- Clamps the inner ring of a crossed roller bearing, 60 x 90 x 13 mm, against a shoulder on a robot joint's output flange.
- Datum: the bearing's end face. The flange carries an M60 x 0.75 thread that goes on 4 mm past it.
- The bearing's inner ring is flat from Ø60 to Ø73.9. The outer ring starts at Ø74.9 and does not turn with the nut.
- A fixed case surrounds the place: Ø80 bore, with an inward step 4.5 mm from the datum.
- A tilting moment of 204 N m on the bearing can put about 5.4 kN on the nut.
- It is tightened from the open end before the case goes on, and must not loosen in reversing motion.
- Greased, indoors. Yearly need: 1,500.

Only 4.5 mm of height is free, so the nut is a flat ring 4 mm thick that leaves 0.5 mm to the fixed step. The fine thread still gives about five turns in that height. At 5.4 kN its shear stress is roughly 5,400 / (0.5 × π × 60 × 4) = 14 MPa.

The outside is Ø72. That covers most of the inner ring's face and stays 1.4 mm inside the outer ring, which it must not touch.

A hexagon or outer slots would cost diameter or height. Four Ø3 holes on a 66 mm circle take a pin spanner from the end instead, with 1.5 mm of metal on either side of each hole. Thread locker holds the nut.

I turn it from tempered 42CrMo4 and drill it. Steel keeps the thin threaded ring stiff under the clamp load.

CAD program (build123d, mm):

```python
"""Large bearing nut. Clamps the output bearing's inner ring; a pin spanner turns it."""

from math import cos, pi, radians, sin
from typing import NamedTuple
from build123d import *

class Bolts(NamedTuple):
    """A circle of screws or pins: thread size, count, pitch circle and the angle of the first."""
    m: float
    count: int
    pcd: float
    start: float = 0
    uneven: tuple = ()  # all their angles, where they aren't evenly spaced

    @property
    def angles(self):
        return self.uneven or [self.start + 360 * k / self.count for k in range(self.count)]

    @property
    def spots(self):
        return [polar(self.pcd / 2, angle) for angle in self.angles]


class Ring(NamedTuple):
    """A bearing, seal, spacer or magnet ring."""
    bore: float
    d: float
    width: float


class Groove(NamedTuple):
    """An O-ring's groove in a face: mean diameter, width and cord. The cord is squeezed by a quarter."""
    d: float
    width: float
    cord: float

    @property
    def depth(self):
        return 0.75 * self.cord

    @property
    def ring(self):
        return self.d - self.cord, self.cord


class Cap(NamedTuple):
    """A cover on a housing's slanted opening, drawn and screwed on along its own z."""
    rim: float  # height at which the cut crosses the joint's axis
    lean: float  # of its z from the cut's normal, toward the joint's axis
    crown: tuple  # half length and half width of the top
    shift: float  # of the top, toward the port
    height: float
    edge: float  # radius round the top
    dome: float  # rise of the round lid; 0 where a plate lies in the top
    wall: float
    screws: list  # places in the cut: up the slope, across
    screw: tuple  # thread and length
    seat: float  # of the screw heads above the cut
    pocket_d: float


class Encoder(NamedTuple):
    """A nonius chip, the pole width and track spacing that it is made for, and the pole pairs of its ring's outer track; the inner track has one less."""
    chip: str
    pole: float
    spacing: float
    pairs: int

    @property
    def r(self):
        """Radius at which the chip lies over both tracks."""
        return round(self.pairs * self.pole / pi - self.spacing / 2, 1)


def polar(r, angle):
    return r * cos(radians(angle)), r * sin(radians(angle))


RATIO, EFFICIENCY = 100, 0.7
SPOT_FACE = 1  # cast on inside each port, and cut away under its washers
GAP = 1  # between parts that turn past each other
BOARD_T = 1.6
LIP_ROOM = 2
TUBE_STOP = 1.5  # lip in an output flange that its cable tube is pressed against
READ_HEAD, READ_GAP = (5, 5, 0.9), 0.4
BOARD_SHIM = Ring(3, 6, 0.5)  # shim packs are made up to suit, from 0 to 1 in steps of 0.1
CLEAR = {2: 2.2, 2.5: 2.9, 3: 3.4, 4: 4.3, 5: 5.5, 6: 6.4, 8: 9}
WASHER = {3: Ring(3.2, 7, 0.5), 5: Ring(5.3, 10, 1)}


class JointSize:
    """The two joint sizes, as size(large, small). A joint's origin is where its axis meets the axis of its side port;
    z points to the cap, the output looks down, and the port looks along x."""

    def __init__(s, name):
        def size(large, small):
            return large if name == "Large" else small

        s.name, s.size, s.axes = name, size, size((1, 2, 3), (4, 5, 6))
        # Housing, band and cap
        s.shell_d = size(116, 78)
        s.step = size(148.4, 110.7)  # between the origins of two coupled housings
        s.port_end = size(68.5, 49.5)  # from the origin to the band on the port
        s.throat = size(66, 46)  # where the filled inner corner begins
        s.band = size(Ring(112, 117, 7), Ring(76, 79, 5))
        s.cap = size(Cap(13, 22.5, (44, 44), 8, 49, 5, 2, 2.8, [(u, v) for u in (-54, 55.5) for v in (-26, 26)], (3, 10), 3.6, 8),
                     Cap(1, 22.5, (30, 30), 6, 41, 4, 2, 2.2, [(u, v) for u in (-41, 41) for v in (-19, 19)], (2.5, 8), 2.8, 6))
        # Inside of the housing and its port
        s.wall = size(4.5, 3.5)
        s.seat_x, s.port_wall = size(62, 44), size(7, 4.5)
        s.socket_d, s.pilot_d, s.pilot_len = size(109, 73), size(30, 18), size(6, 4.5)
        s.coupling, s.coupling_thread = size(Bolts(5, 8, 62, 22.5), Bolts(3, 8, 34, 22.5)), size(7.5, 5.8)
        s.washer, s.spot_d = WASHER[s.coupling.m], size(11, 8)
        s.dowel, s.dowel_len = Bolts(size(4, 3), 1, s.coupling.pcd), size(10, 6)
        s.dowel_in, s.dowel_out = s.dowel_len / 2 + 1, s.dowel_len / 2 - 1  # pressed in, standing out
        s.nose_d, s.ledge_bore, s.ledge_t = size(108, 72), size(90, 61), size(12.5, 9.5)
        s.mount_thread = size(9.1, 6.8)  # blind, so that no water passes the module screws
        s.lug_d, s.lug_len = size(9, 5.6), size(6, 5)
        s.cord = size(1.5, 1)  # of the O-rings on spigots, pilots and collars
        s.face_groove = size(Groove(70, 1.5, 1), Groove(40, 1.5, 1))  # in the output flange, outside its screws
        # Output flange, its bearing and seal
        s.cross, s.roller = size(Ring(60, 90, 13), Ring(30, 55, 10)), size(4.9, 3.8)
        s.cross_inner_d, s.cross_outer_d = size(68, 37), size(80, 47)  # shoulders
        s.nut, s.nut_pitch, s.nut_holes = size(Ring(60, 72, 4), Ring(30, 41, 3)), size(0.75, 0.5), size(Bolts(3, 4, 66), Bolts(2.5, 4, 35))
        s.nut_relief = Ring(s.nut.bore - 2 * s.nut_pitch, s.nut.d, 2 * s.nut_pitch)
        s.seal = size(Ring(75, 85, 5), Ring(45, 52, 4))
        s.disc_t, s.ring_t, s.ring_boss_d, s.ring_pilot = size(10, 7), size(4.5, 3), size(90, 58), size(3.2, 2.3)
        s.mount = size(Bolts(4, 8, 98, 22.5), Bolts(3, 8, 66, 22.5))
        s.ring_bolts, s.mount_dowel = Bolts(s.mount.m, 8, s.mount.pcd), Bolts(s.dowel.m, 1, s.mount.pcd, 56.25)
        s.service = Bolts(size(8, 6), 1, s.mount.pcd, 110)  # hole in a port, through which the module screws of the joint beyond it come out
        s.flange_t, s.neck_d, s.register = size(22, 14), size(89, 54), size(3, 2.5)
        s.collar_len = size(7, 5)  # of the gear case, sealed in the bore of the housing's ledge
        s.pilot_groove_z, s.collar_groove_z = size(1.35, 0.8), s.flange_t + s.collar_len / 2  # over the gear case's end face
        # Strain wave set
        s.gear, s.average, s.peak = size(25, 14), size(140, 14), size(204, 36)  # N m that it may carry
        s.spline = size(Ring(63.5, 85, 10), Ring(35.6, 50, 6))
        s.spline_bolts = size(Bolts(4, 16, 75, 11.25), Bolts(3, 8, 44, 22.5))
        s.cup_depth, s.boss = size(21.8, 18.5), size(Ring(20, 40, 5), Ring(11, 23, 3))
        s.cup_bolts, s.cup_thread = size(Bolts(6, 8, 30), Bolts(4, 6, 17)), size(12.5, 8)  # class 12.9: their grip holds 230 and 43 N m
        s.cup_dowels = size(Bolts(4, 4, 34, 22.5), Bolts(3, 2, 18.5, 30))  # should the screws' grip slip, these pass the peak torque, at 240 and 275 MPa
        s.cam_bolts, s.cam_recess = size(Bolts(3, 4, 29), Bolts(2, 4, 16.5)), 2
        s.cup_room_d = size(64.5, 36.4)
        s.gear_groove = size(Groove(68, 1.5, 1), Groove(38.6, 1, 0.6))  # on both faces of the circular spline
        # Motor, its shaft and case
        s.stator, s.winding, s.stator_rim = size(Ring(55, 76, 22), Ring(35, 50, 8)), size(4.5, 3.5), size(2, 1.6)
        s.rotor, s.torque, s.amps = size(Ring(44, 53.8, 26), Ring(26, 33.8, 12)), size(1.8, 0.25), size(11.8, 2.8)
        s.rated = min(round(s.torque * RATIO * EFFICIENCY), s.average)
        s.front = size(Ring(35, 44, 5), Ring(20, 27, 4))
        s.rear = size(Ring(30, 37, 4), Ring(17, 23, 4))
        s.wave, s.wave_t, s.waves = size(Ring(34.2, 36.8, 1.3), Ring(20.6, 22.8, 0.7)), size(0.4, 0.25), 4  # as narrow as the rear bearing's outer ring
        s.shaft_bore, s.shaft_flats = size(18, 10), size(28, 16)
        s.shaft_seal = size(Ring(17, 23, 3), Ring(9, 13, 3))  # runs on the cable tube, and keeps the gear's grease from the brake
        s.adapter_d, s.adapter_t = size(89, 60), size(6.6, 5)
        s.case_d, s.case_wall = size(86, 58), size(6, 5)
        s.case_bolts = size(Bolts(3, 4, 81, 45), Bolts(2, 4, 54, 45))
        s.notch_w, s.notch_h = size(6.5, 5), size(4.5, 1)  # for the heads of these
        s.window_w, s.window_h, s.window_x = size(14, 10), size(11, 8), size(34, 21)  # way out for the motor's leads
        s.lead_angles = size({"motor": -10, "brake": 110}, {"motor": -20, "brake": 26})
        # Brake, encoders, cable tube and boards
        s.brake, s.brake_torque, s.brake_watts = size(Ring(38, 74, 11), Ring(23, 42, 10)), size(2, 0.3), size(9, 4)
        s.brake_bolts, s.brake_seat = size(Bolts(3, 3, 67, 15), Bolts(2, 3, 37, 120)), size(7, 6)
        s.brake_leaf, s.brake_disc_d = 1.5, size(60, 32)
        s.hub_d, s.hub_len, s.hub_disc, s.hub_recess = size(36, 22), 7.1, 1.6, 0.4
        s.hub_screws, s.hub_screw_z = Bolts(2.5, 2, s.hub_d), 4  # on the shaft's flats
        s.tail = size(Ring(17, 23, 4), Ring(9, 14, 4.5))
        s.motor_ring, s.output_ring = size(Ring(41, 56, 1.6), Ring(29, 44, 1.6)), size(Ring(16, 35, 5), Ring(8.4, 24, 5))
        s.ring_shim = Ring(s.output_ring.bore, size(22, 12), BOARD_SHIM.width)
        s.encoders = size((Encoder("iC-MU", 1.28, 3.6, 64), Encoder("iC-MU150", 1.5, 3.6, 32)),
                          (Encoder("iC-MU200", 2, 4, 32), Encoder("iC-MU200", 2, 4, 16)))  # motor, output
        s.heads = [(0, -s.encoders[0].r), (0, s.encoders[1].r)]
        s.bush, s.bus_d = size(Ring(11, 14, 5), Ring(5.4, 7, 5)), size(3.8, 3.1)
        s.tube_d, s.tube_bore = s.tail.bore, s.bush.d
        s.tube_press = size(0.04, 0.03)  # upper limit of the tube's seat over the flange's H7 bore, about s6; this fit alone turns the output's encoder ring
        s.board_d, s.plug_way_at = size(72, 57), size((0, 0), (0, -2.5))  # in the encoder board, clear of the output's read head
        s.board_notches, s.board_notch_d = size([-39, 39], list(s.lead_angles.values())), size(6, 8)  # for the cap's bosses; for the leads
        s.posts = Bolts(size(3, 2.5), 4, size(64, 51), uneven=(60, 150, 210, 300))
        s.spacer = size(Ring(3.2, 6, 4.5), Ring(2.7, 5, 4.5))
        s.stack_at = size((-20, 3), (-15, 3))  # connector between the two boards
        s.plugs = size({"port": (18, 10), "tube": (2.5, 14), "motor": (16.5, -5), "brake": (-12, 27.5)},
                       {"port": (15, 2.5), "tube": (2, 15), "motor": (14.4, -9.4), "brake": (16.5, 12.5)})
        s.plug_ways = {"port": 0, "tube": 180, "motor": 0, "brake": size(90, 0)}  # in which their mouths look
        # Heights on the joint's axis
        s.out_end = s.step - s.port_end - s.band.width
        s.face_z = s.seat_x - s.step
        s.pilot_z = s.face_z - s.pilot_len
        s.cross_z = s.face_z + s.disc_t + GAP
        s.gear_case_z = s.cross_z - s.ring_pilot
        s.ledge_z = s.gear_case_z + s.flange_t
        s.nut_z = s.cross_z + s.cross.width
        s.cup_z = s.nut_z + s.nut.width
        s.spigot_z = s.cup_z + s.boss.width - 0.5
        s.spline_z = s.cup_z + s.cup_depth
        s.adapter_z = s.spline_z + s.spline.width
        s.shaft_z = s.adapter_z - s.cam_recess
        s.case_z = s.adapter_z + s.adapter_t
        s.spline_head_z = s.case_z - s.spline_bolts.m - 0.1
        s.stator_z = s.case_z + GAP + s.winding
        s.rotor_z = s.stator_z + (s.stator.width - s.rotor.width) / 2
        s.wall_z = s.stator_z + s.stator.width + s.winding + GAP
        s.rear_z = s.wall_z - 0.5
        s.brake_z = s.wall_z + s.case_wall
        s.hub_z = s.brake_z + s.brake.width - 2.5
        s.rings_z = s.hub_z + s.hub_len
        s.shaft_end_z = s.rings_z - s.hub_recess - 1
        s.tube_z, s.tube_end_z = s.pilot_z + TUBE_STOP, s.rings_z + s.motor_ring.width
        s.shoulder_z = s.tube_end_z - s.output_ring.width - s.ring_shim.width
        s.tail_z = s.shoulder_z - GAP - s.tail.width
        s.encoder_z = s.tube_end_z + READ_GAP + READ_HEAD[2]
        s.driver_z = s.encoder_z + BOARD_T + s.spacer.width
        s.post_z = s.brake_z + size(s.brake.width, 0) + BOARD_SHIM.width  # the large brake carries the boards on its back
        s.standoff = (s.posts.m, round(s.encoder_z - s.post_z), size(4, 5))
        s.socket_depth = s.port_end + s.band.width - s.seat_x  # from a port's seat to the far edge of its band
        s.mouth, s.cast_wall = s.socket_depth - LIP_ROOM, s.port_wall + SPOT_FACE


LARGE = JointSize("Large")
DOWN = (Align.CENTER, Align.CENTER, Align.MAX)


def half_section(*corners, edge=chamfer):
    """Half section about z through corners (diameter, height); a third number breaks that corner."""
    with BuildSketch(Plane.XZ) as half:
        with BuildLine():
            Polyline(*[(d / 2, z) for d, z, *_ in corners], close=True)
        make_face()
        for d, z, *broken in corners:
            if broken:
                edge(half.vertices().sort_by_distance((d / 2, z, 0))[0], broken[0])
    return half.sketch


def ring_section(ring, z=0):
    return half_section((ring.bore, z), (ring.d, z), (ring.d, z + ring.width), (ring.bore, z + ring.width))


def drill(bolts, face, depth, d=None):
    """Holes down from a face: clearance holes, unless a diameter is given."""
    with Locations(face), Locations(*bolts.spots):
        Cylinder((d or CLEAR[bolts.m]) / 2, depth, align=DOWN, mode=Mode.SUBTRACT)


def top(z):
    return Pos(0, 0, z)


s = LARGE

with BuildPart() as nut:
    revolve(ring_section(s.nut), Axis.Z)
    drill(s.nut_holes, top(s.nut.width), s.nut.width, s.nut_holes.m)

result = nut.part
```
